Nine motor coils must be joined to three supply leads at the rear of a potted stator, in a space at about 130 °C. Angles are about the motor's axis, counter-clockwise as seen from the motor's front, with 90° up. The coils stand at 90° and every 40° from there, each with two ends of 0.5 mm wire; three coils in parallel form a phase that carries 9.4 A, or 30 A at peak, and the three phases meet in a star point. The leads, 1.8 mm over their insulation, arrive 22.4 mm from the axis at 81°, 90° and 99°. Nine 1.2 mm pegs on the stator's insulator, at radius 22.3 mm, start at 110°. A temperature sensor's two 0.8 mm insulated leads come through at 110°, at radii of 18 and 19 mm. A bearing boss 31.1 mm across reaches into the middle from the rear, and the housing's bore is 52 mm. 20,000 a year.

The space is a ring, so the board is one: 49.6 mm outside, which leaves 1.2 mm to the housing, and 32.6 mm inside, which clears the boss by 0.7 mm. It is 1.6 mm FR4, in a high-temperature grade because of the 130 °C; the board is etched, pressed, drilled, plated and routed.

Bare laminate would join nothing, so the board has four layers of copper, 70 µm thick, one for each phase and one for the star point, with plated holes for the coil ends and supply leads. Every third coil belongs to the same phase. All coils are wound the same way: the end 8° counter-clockwise of a coil's middle goes to its phase, the other to the star point. The program gives each layer's outline for the etching, beside the solid, which is the laminate with its holes. Each layer is a ring, open at the sensor's hole, from which all copper stays at least 2 mm away.

The phases whose leads arrive at 90° and 99° must pass the lead's hole at 81°, so they have the two inner layers, which need no pads there. Of the ring's 7.5 mm of copper, 1.7 mm goes round a coil end's hole and 2.3 mm round the lead's. That leaves 3.5 mm, or about 0.25 mm² for the 9.4 A; elsewhere the current has more. How warm the board gets at a steady 9.4 A, about 38 A/mm², and how long it bears 30 A are still to be tested.

Coil ends go into eighteen 0.9 mm holes at radius 18.4 mm, 8° to either side of each coil's middle, so every wire runs almost straight back. The supply leads have 1.5 mm holes on an outer row, 4 mm further out, which keeps the two groups of joints apart.

Nine 1.4 mm holes drop over the pegs and centre the board. The pegs would take it at any of nine angles, and upside down too; it is right only when the sensor's leads pass through their hole and the supply leads' holes lie at the top. The sensor's leads share one plain 2 mm hole; its edge is 2.4 mm from the nearest coil holes, as these leads must stay separate from the motor's supply.

The part in build123d (millimetres):

```python
"""Star board: the laminate with its holes as a solid, and the outlines of its copper. z = 0 is its rear face, and z points to the motor's front."""

from dataclasses import dataclass
from math import cos, pi, radians, sin, tan
from build123d import *

def polar(radius, angle):
    return radius * cos(radians(angle)), radius * sin(radians(angle))


BASE = (Align.CENTER, Align.CENTER, Align.MIN)


@dataclass(frozen=True)
class Winding:
    """The poles of a stator with their slot liners, insulators and coils. Radial sizes are taken along a pole's middle.
    Other motors, which have end bells and terminal boards, share this class."""
    poles: int
    bore: float
    shoe: float  # radius of the pole shoe's back
    yoke: float  # radius of the yoke's inside
    neck: float  # width of a pole
    paper: float  # thickness of the slot liners
    lane: float  # left free for the winding needle, from the slot's mouth to its end
    wall: float  # of the insulator
    crown: float  # height of the end turns over the insulator's bridges
    rim: float  # height of the insulator over the stack
    peg: float  # diameter of the pegs that locate the board
    board: float  # thickness of that board
    plastic: str = "PA6"
    on_yoke: float = 0  # how far the insulator's outer wall stands out over the yoke
    flange_room: float = 0.65  # between the bore and the insulator's flanges, for a bell's spigot or the potting's mandrel
    relief: tuple = ()  # width and depth of a notch in each side of that wall, for the solder feet of a socket
    potted: bool = False  # otherwise the insulator lies close in a bell

    @property
    def half(self):
        """Half the angle from pole to pole."""
        return 180 / self.poles

    @property
    def gate_angle(self):
        """From the insulator's first pole to its gate, which a close bell leaves room for only at a corner."""
        return 0 if self.potted else self.half

    def room(self, radius):
        """Half the width that a pole has to itself at this radius."""
        return radius * tan(radians(self.half))

    def reach(self, radius):
        """Half the width that a coil may take at this radius, beside the needle's lane."""
        return self.room(radius) - self.lane / 2 / cos(radians(self.half))

    @property
    def outside(self):
        return self.yoke + self.on_yoke

    @property
    def inner(self):
        """Where a coil begins, behind the insulator's flange."""
        return max(self.shoe + self.paper, self.bore / 2 + self.flange_room + self.wall)

    @property
    def outer(self):
        """Where it ends, at the insulator's outer wall."""
        return self.outside - self.wall

    @property
    def top(self):
        """Height of a coil over the stack."""
        return self.wall + self.crown

    def turn(self, stack):
        """Length of a mean turn."""
        side = self.reach((self.inner + self.outer) / 2) - self.neck / 2 - self.paper
        return 2 * (stack + 2 * self.wall + self.neck + 2 * self.paper) + pi * (side + self.crown) / 2

    @property
    def peg_hole(self):
        return self.peg + PEG_PLAY

    @property
    def peg_radius(self):
        return self.outside / cos(radians(self.half)) - self.wall / 2 - self.peg - BOARD_INSET


PEG_PLAY = 0.2  # of a peg in the board
BOARD_INSET = 0.4  # of the other motors' terminal boards from the insulator's outside; here it only helps to set the pegs' radius
SERVO_WINDING = Winding(9, 27.2, 14.5, 22.2, 5.1, 0.2, 1.6, 0.9, 3.1, 5, 1.2, 1.6, "PPS-GF40", 0.7, flange_room=0.2, potted=True)
STAR_BOARD = (49.6, 32.6)


def ring(outside, inside, length, chamfer_by=0):
    with BuildPart() as part:
        Cylinder(outside / 2, length, align=BASE)
        Hole(inside / 2)
        if chamfer_by:
            chamfer(part.edges().filter_by(GeomType.CIRCLE), chamfer_by)
    return part.part


def pole_angles(w):
    return [2 * w.half * k for k in range(w.poles)]


def peg_places(w):
    return [polar(w.peg_radius, 90 + w.half + angle) for angle in pole_angles(w)]


SENSOR_ANGLE = 90 + SERVO_WINDING.half
SENSOR_RADIUS = 18.5
STAR_COILS = [polar(18.4, 90 + angle + side) for angle in pole_angles(SERVO_WINDING) for side in (-8, 8)]
STAR_PHASES = [polar(22.4, angle) for angle in (81, 90, 99)]
STAR_HOLES = ((STAR_COILS, 0.9), (STAR_PHASES, 1.5), ([polar(SENSOR_RADIUS, SENSOR_ANGLE)], 2), (peg_places(SERVO_WINDING), SERVO_WINDING.peg_hole))

COPPER_EDGE, COPPER_GAP, SENSOR_GAP = 0.5, 0.4, 2  # from copper to the board's edges, to other holes or their pads, and to the sensor's hole
PAD = 0.3  # width of the pads round plated holes, on the outer layers
STAR_ENDS, PHASE_ENDS = STAR_COILS[::2], STAR_COILS[1::2]
# The layers from the rear face to the front: (pad, the holes that it joins)
LAYERS = ((PAD, [STAR_PHASES[0], *PHASE_ENDS[1::3]]), (0, [STAR_PHASES[1], *PHASE_ENDS[2::3]]), (0, [STAR_PHASES[2], *PHASE_ENDS[::3]]), (PAD, STAR_ENDS))


def copper(pad, joined):
    """The outline of a layer, 70 um thick: a ring, open at the sensor's hole, that clears every hole it doesn't join."""
    outside, inside = STAR_BOARD
    with BuildSketch() as sketch:
        Circle(outside / 2 - COPPER_EDGE)
        Circle(inside / 2 + COPPER_EDGE, mode=Mode.SUBTRACT)
        Rectangle(outside, STAR_HOLES[2][1] + 2 * SENSOR_GAP, align=(Align.MIN, Align.CENTER), rotation=SENSOR_ANGLE, mode=Mode.SUBTRACT)
        for places, drill in STAR_HOLES:
            with Locations(*[place for place in places if place not in joined]):
                Circle(drill / 2 + pad + COPPER_GAP, mode=Mode.SUBTRACT)
                if pad and places in (STAR_COILS, STAR_PHASES):
                    Circle(drill / 2 + pad)
    return sketch.sketch


COPPER = [copper(*layer) for layer in LAYERS]  # for the etching; the solid below is the laminate

with BuildPart() as part:
    add(ring(*STAR_BOARD, SERVO_WINDING.board))
    for places, drill in STAR_HOLES:
        with Locations(*places):
            Hole(drill / 2)

result = part.part
```
